The air hammer of a marking head screws into this part, which hangs from the moving carriage and feeds it air. Zero is the carriage's underside, z up.

Above: a 16 mm bore through a 22 mm block, slit and pinched by a screw. From the top comes a G1/8 fitting with a 6 mm thread and a 13 mm sealing washer.

Below: the hammer's sleeve has an M18 x 1 thread and a plain 18.35 mm pilot, 4 mm high, with an O-ring that needs an 18.4 mm seat. Its shoulder stops at z -17. A washer 16 mm across and 1.5 thick sits over the piston and needs a ceiling at z -3.5.

Air is at most 6 bar and may be damp. The hammer should use about 70 l/min at 4 bar, so the feed must be metered, with a small air space over the piston. The reaction is 67 N upward. Users change the sleeve often. Yearly need: 300.

All the interfaces share one axis, so this is a turned part. Stainless 303 cuts well and stands damp air; it is passivated afterwards.

A 16 mm spigot, 22 mm long, fills the carriage's bore. Below it the body steps out to 29 mm, and that shoulder carries the 67 N reaction straight into the carriage, so the pinch needn't. The body tapers to 26 mm at the bottom.

From below come the 18.4 mm seal seat, 5 mm deep with a lead-in chamfer for the O-ring, then the M18 x 1 thread and a relief groove under the flat ceiling. Pressure loads the wall most at the seat, where 3.8 mm sees 0.6 x 9.2 / 3.8 = 1.5 MPa.

A chamber 8 mm across and 9 mm high stores air over the piston. A 1.5 mm hole, about 2.5 mm long, joins it to the G1/8 port and meters the flow. The rate and air use it gives are to be tested.

CAD program (CadQuery, mm):

```python
"""Holder."""

import math
import cadquery as cq

G18 = 9.728
DRILL_POINT = 140
LEAD_IN = 0.5
CARRIAGE_BLOCK_H = 22
HOLDER_D, HOLDER_NOSE_D, HOLDER_H = 29, 26, 17
SPIGOT_D, PORT_DEPTH = 16, 8
THROTTLE_D, CHAMBER_D, CHAMBER_H = 1.5, 8, 9
SLEEVE_THREAD = 18
HOLDER_BORE, HOLDER_RELIEF_D, HOLDER_RELIEF_W, SEAL_SEAT_D, SEAL_SEAT_H = 13.5, 18.3, 2.5, 18.4, 5


def disc(d, ends):
    return cq.Workplane("XY", origin=(0, 0, ends[0])).circle(d / 2).extrude(ends[1] - ends[0])


def spin(profile):
    """Revolves a profile of (radius, z) about z."""
    return cq.Workplane("XZ").polyline(profile).close().revolve(360, (0, 0, 0), (0, 1, 0))


def holder_outside():
    r = SPIGOT_D / 2 - 0.01
    return [
        (HOLDER_NOSE_D / 2 - LEAD_IN, -HOLDER_H),
        (HOLDER_NOSE_D / 2, -HOLDER_H + LEAD_IN),
        (HOLDER_D / 2, -3),
        (HOLDER_D / 2, 0),
        (r, 0),
        (r, CARRIAGE_BLOCK_H - LEAD_IN),
        (r - LEAD_IN, CARRIAGE_BLOCK_H),
    ]


def seal_seat():
    r = SEAL_SEAT_D / 2
    return [(r + 0.4, -HOLDER_H), (r, 0.8 - HOLDER_H), (r, SEAL_SEAT_H - HOLDER_H)]


PORT_CORE, PORT_CORE_DEPTH = 8.8, 11.5

floor, point = HOLDER_BORE - HOLDER_H, 0.5 / math.tan(math.radians(DRILL_POINT / 2))
z = CARRIAGE_BLOCK_H - PORT_CORE_DEPTH

holder = (
    spin([(0, -HOLDER_H), *holder_outside(), (0, CARRIAGE_BLOCK_H)])
    .cut(disc(SLEEVE_THREAD, (-HOLDER_H, floor)))
    .cut(disc(HOLDER_RELIEF_D, (floor - HOLDER_RELIEF_W, floor)))
    .cut(spin([(0, -HOLDER_H), *seal_seat(), (0, SEAL_SEAT_H - HOLDER_H)]))
    .cut(disc(G18, (CARRIAGE_BLOCK_H - PORT_DEPTH, CARRIAGE_BLOCK_H)))
    .cut(spin([(0, z - point * PORT_CORE), (PORT_CORE / 2, z), (PORT_CORE / 2, CARRIAGE_BLOCK_H), (0, CARRIAGE_BLOCK_H)]))
    .cut(spin([(0, floor), (CHAMBER_D / 2, floor), (CHAMBER_D / 2, floor + CHAMBER_H), (0, floor + CHAMBER_H + point * CHAMBER_D)]))
    .cut(disc(THROTTLE_D, (floor, CARRIAGE_BLOCK_H)))
)

result = holder
```
